On the front of the feed box a smooth dial, 54 mm across, sticks out through a round port. During rapid travel it spins at 1,400 rpm. The box is pushed on over the dial at assembly, so the port is 64 mm wide and leaves an open gap of 5 mm all round. Close that gap and shield the dial's rim, without stopping the box from going on.

The box is cast iron, and its wall is 12 mm thick. From its front face the dial reaches 18 mm outward; a hand crank plugs into the dial's end and must stay clear of your part. The nearest other control begins 70 mm from the dial's axis.

Only hands and the odd knock load it. Oil and chips are about. 120 a year, please.

A stepped ring that stays in the box does both jobs. Its bore is 56 mm, so it passes over the 54 mm dial together with the box and then leaves a gap of 1 mm instead of 5.

The ring stands 16 mm proud of the box. Only the last 2 mm of the spinning dial remain exposed, and the crank still meets the dial before it could touch the ring. The flange is 102 mm across, 19 mm short of the nearest control. Its front edge slopes back at 45 degrees, so that hands and sleeves find no sharp corner.

A 64.06 mm spigot presses into the port with 0.06 mm of interference, which holds the ring without screws. It is 10 mm long, so it doesn't come through the 12 mm wall, and has a 1 mm lead-in.

The ring is turned from C45 and blackened, which withstands oil and knocks better than paint on an edge that hands touch.

The model, in FreeCAD:

```python
"""Dial ring."""

import FreeCAD as App
import Part
from FreeCAD import Vector

TIGHT = 0.06
FEED_DIAL_D = 54
FEED_BOX_PORT_D = 64


def turned(profile):
    """A profile of (radius, z) corners revolved about z."""
    points = [Vector(x, 0, z) for x, z in profile]
    face = Part.Face(Part.makePolygon(points + points[:1]))
    return face.revolve(Vector(0, 0, 0), Vector(0, 0, 1), 360)


bore, r = FEED_DIAL_D / 2 + 1, (FEED_BOX_PORT_D + TIGHT) / 2
part = turned([(bore, -10), (r - 1, -10), (r, -9), (r, 0), (51, 0), (51, 9), (44, 16), (bore, 16)])

result = part
Part.show(result)
```
